- Locks the nut on the end of a graphite rod and covers the rod's end, in a plasma furnace boat.
- 4,000 a year.
- The rod is M8 x 1.25, lies level and stands out 6 mm beyond the first nut, with a 0.8 mm chamfer at its tip.
- A parallel rod 20 mm away carries a nut that reaches 8.1 mm from its own axis.
- Up to 25 mm of room outward from the first nut.
- Tightened by hand to 0.3 N m, about 190 N.
- Pumped down to 2 mbar, heated to 480 °C, and washed in hydrofluoric acid and water. No gas or liquid may stay trapped.
- No metal.

A closed nut over a rod end is a small sealed chamber, which in vacuum would leak gas for a long time and after cleaning would hold acid. A 2 mm vent through the middle of the roof would let it pump down but not drain: the rod lies level, so up to 8/2 - 2/2 = 3 mm of liquid would stay below the vent. The roof is therefore whole, and a 2 mm vent goes through each of the six flats, between the rod's tip and the roof. At whatever angle the nut locks, one vent is within 30° of straight down, and its edge is at most 4 - 4 x cos(30° - 14.5°) = 0.15 mm above the lowest line of the hole. Liquid clings in vents this small, so water and then clean, dry air are blown through them after the acid. The nut can stay on the rod for this.

The nut is graphite, like the rod, with milled flats. It is 14 mm across flats, so 3 mm of wall surrounds the thread and the corners reach 8.1 mm, clear of the nut on the next rod.

The hole is 9.8 mm deep and threaded for 7.9 mm, which leaves room under the tap. The rod enters 6 mm and so can't bottom before the nut locks. Over the 5.2 mm of full thread, 190 N gives about 190 / (π x 8 x 5.2) = 1.5 MPa in shear. With a 1.2 mm roof the nut is 11 mm high in all.

CAD program (build123d, mm):

```python
"""Cap nut. The vents let the room behind the rod pump down and drain, at whatever angle the nut locks."""

from math import cos, radians
from build123d import *

ROW_D = 8
NUT_AF = 14
NUT_CHAMFER = 1
CAP_H = 11
CAP_DEPTH = 9.8
CAP_VENT = 2
CAP_VENT_Z = 8.7  # between the rod's tip and the roof
NUT_CORNER = NUT_AF / 2 / cos(radians(30))
STANDING = (Align.CENTER, Align.CENTER, Align.MIN)


def nut(d, height, depth):
    """A hexagon that bears on z = 0, its corners chamfered at both ends."""
    with BuildPart() as part:
        Cylinder(NUT_CORNER, height, align=STANDING)
        chamfer(part.edges().filter_by(GeomType.CIRCLE), NUT_CHAMFER)
        with BuildSketch():
            RegularPolygon(NUT_CORNER, 6)
        extrude(amount=height, mode=Mode.INTERSECT)
        Cylinder(d / 2, depth, align=STANDING, mode=Mode.SUBTRACT)
    return part.part


with BuildPart() as part:
    add(nut(ROW_D, CAP_H, CAP_DEPTH))
    with Locations((0, 0, CAP_VENT_Z)), PolarLocations(NUT_AF / 2, 6, 30):  # one through each flat
        Cylinder(CAP_VENT / 2, NUT_AF / 2, rotation=(0, 90, 0), mode=Mode.SUBTRACT)

result = part.part
```
